- Closes the underside of a small electric vehicle against dirt and splashes. It carries only itself.
- Datum: the vehicle's middle, the drive axle's plane, and the ground.
- The frame's underside is at 162 mm. Pilot holes for 4.2 mm screws: 242.5 mm either side, 380 and 100 mm ahead of the axle and 150 mm behind.
- A battery tray, 202 mm wide, hangs down to 112 mm, from 93 to 360 mm ahead.
- Passing through: 50 mm round barrels at 214 mm either side, 588 mm ahead; 25 mm square legs at 120 mm either side, 212.5 mm behind. The pan goes on from below, over a 30 mm long boss that runs across each leg at 68 mm height.
- Casters swing about the barrels, 136 mm in radius at 75 mm height and less above; their forks end at 153 mm.
- The body's lower edge is at 175 mm: 644 mm wide, from 734 mm ahead to 290 mm behind. Across the nose it is a door's edge, at 177 mm.
- Ground clearance: 80 mm. One a year.

Since the pan carries nothing, 2 mm ABS sheet is enough, though forming stretches it to about 1.4 mm on average in the tub, and thinner in the corners. Vacuum forming gives the whole underside in one piece from one form.

Most of it is a flat sheet against the frame, held by six screws. Its rim curls up to 174 mm and stops 1 mm below the body, and 3 mm below the door. A tub, about 395 × 515 mm at the top, drops to 100 mm and leaves 10 mm under the battery tray. The tub's sides slope in by about 14 mm, which is its draft, and the floor's edge is rounded to 12 mm.

A small chin continues the nose downward to 105 mm, between the casters' swing.

The barrels pass through 58 mm holes and the legs through 34 mm square ones. The 4 mm or so all round takes up the errors of a welded frame and a formed sheet. The legs' bosses pass with 2 mm at each end. The six screw holes are 5 mm, which leaves only 0.4 mm round their screws: drilled at the nominal places, they could miss the pilots of a welded frame. So they are drilled after forming, where centre points set in the frame's own pilots mark the pan as it is held up in place. The tub and the chin would hold water, so 6 mm drains sit at both ends of the tub's floor and at the chin's tip.

The part in CadQuery (millimetres):

```python
"""Belly pan."""

import math
import cadquery as cq

SIDES = (1, -1)  # the rider's left, then right
BAND_ROWS = tuple((z, 306 + out, -719 - out, -360, -40, 275 + out) for z, out in ((160, 0), (161, 4), (164, 8), (169, 11), (175, 13), (181, 15)))
CHIN_ROWS = ((168, 184, -716, -665, -664, -612), (150, 148, -712, -669, -668, -624), (130, 100, -705, -673, -672, -638),
             (114, 52, -694, -675, -674, -653), (107, 22, -685, -676, -675, -665), (105, 5, -679, -677, -676, -674))
FULLNESS = (2.5, 3.2)  # of nose and tail in plan; 2 is an ellipse
PAN_Z, PAN_TOP, PAN_WALL = BAND_ROWS[0][0], 174, 2
TUB = (400, 520, -130, 100)  # width, length, middle, floor
BARREL_HOLE, LEG_HOLE = 58, 34
DRAIN_D, DRAIN_PITCH = 6, 430
TUBE = 25
FRAME_X = 242.5
SILL_END = 200
PAN_SCREW_Y = (-380, -100, 150)
SWIVEL_X = 214
SWIVEL_Y = -588
TIP_X = 120
TIP_Y = SILL_END + TUBE / 2


def plan(row, fullness, count=56):
    """Evenly spaced points round one row, anticlockwise from the nose."""
    z, half, nose, fore, aft, tail = row
    quarter = [(math.sin(k * math.pi / 400), abs(math.cos(k * math.pi / 400))) for k in range(201)]
    fine = [cq.Vector(half * s ** (2 / fullness[0]), fore + (nose - fore) * c ** (2 / fullness[0]), z) for s, c in quarter]
    fine += [cq.Vector(half * c ** (2 / fullness[1]), aft + (tail - aft) * s ** (2 / fullness[1]), z) for s, c in quarter]
    run = [0]
    for a, b in zip(fine, fine[1:]):
        run.append(run[-1] + (b - a).Length)
    left = []
    for k in range(1, count // 2):
        s = run[-1] * 2 * k / count
        i = sum(r <= s for r in run) - 1
        left.append(fine[i] + (fine[i + 1] - fine[i]) * ((s - run[i]) / (run[i + 1] - run[i])))
    return [cq.Vector(0, nose, z), *left, cq.Vector(0, tail, z), *(cq.Vector(-p.x, p.y, z) for p in reversed(left))]


def skin(rows, inset=0, fullness=FULLNESS):
    """The smooth solid through the rows, with its surface moved in by inset."""
    rings = [plan(row, fullness) for row in sorted(rows)]
    wires = []
    for k, ring in enumerate(rings):
        points = []
        for i, p in enumerate(ring):
            rise = sum(((b[i] - a[i]).normalized() for a, b in list(zip(rings, rings[1:]))[max(k - 1, 0):k + 1]), cq.Vector())
            points.append(p - (ring[(i + 1) % len(ring)] - ring[i - 1]).cross(rise).normalized() * inset)
        if k in (0, len(rings) - 1):  # the two ends stay flat
            level = ring[0].z + round(sum(p.z for p in points) / len(points) - ring[0].z)
            points = [cq.Vector(p.x, p.y, level) for p in points]
        edge = cq.Edge.makeSpline(points, periodic=True, parameters=list(range(len(points) + 1)))
        wires.append(cq.Wire.assembleEdges([edge]))
    return cq.Solid.makeLoft(wires)


def pan_body(inset):
    width, length, middle, floor = TUB
    sections = []
    for z, grow in ((floor + inset, -16), (PAN_Z + 10, 0)):
        change = grow - 0.9 * inset
        section = cq.Sketch().rect(width + 2 * change, length + 2 * change).vertices().fillet(70 + change).reset()
        sections.append(section.moved(cq.Location(cq.Vector(0, middle, z))))
    tub = (
        cq.Workplane("XY")
        .placeSketch(*sections)
        .loft(ruled=True)
        .faces("<Z")
        .edges()
        .fillet(12 - inset)
    )
    return cq.Workplane(obj=skin(BAND_ROWS, inset)).union(tub).union(skin(CHIN_ROWS, inset, (2, 2)))


def pan_openings():
    openings = cq.Workplane("XY", origin=(0, 0, PAN_Z - 1))
    barrels = (
        openings.pushPoints([(s * SWIVEL_X, SWIVEL_Y) for s in SIDES])
        .circle(BARREL_HOLE / 2)
        .extrude(PAN_WALL + 2)
    )
    legs = (
        cq.Workplane("XY", origin=(0, 0, PAN_Z - 1))
        .pushPoints([(s * TIP_X, TIP_Y) for s in SIDES])
        .rect(LEG_HOLE, LEG_HOLE)
        .extrude(PAN_WALL + 2)
        .edges("|Z")
        .fillet(6)
    )
    return barrels, legs


def pan_holes():
    """Drilled after forming, where the welded frame's pilots mark the pan."""
    return (
        cq.Workplane("XY", origin=(0, 0, PAN_Z))
        .pushPoints([(s * FRAME_X, y) for s in SIDES for y in PAN_SCREW_Y])
        .circle(5 / 2)
        .extrude(PAN_WALL + 2)
    )


def pan_drains():
    """At both ends of the tub's floor, and in the chin's tip."""
    (_, _, middle, floor), (tip, _, front, _, _, rear) = TUB, CHIN_ROWS[-1]
    lowest = [(middle + s * DRAIN_PITCH / 2, floor) for s in SIDES] + [((front + rear) / 2, tip)]
    return [cq.Workplane("XY", origin=(0, y, z)).circle(DRAIN_D / 2).extrude(PAN_WALL + 4) for y, z in lowest]


above = cq.Workplane("XY", origin=(0, -200, PAN_TOP)).box(800, 1200, 300 - PAN_TOP, centered=(True, True, False))
pan = pan_body(0).cut(above).cut(pan_body(PAN_WALL))
for tool in (*pan_openings(), pan_holes(), *pan_drains()):
    pan = pan.cut(tool)

result = pan
```
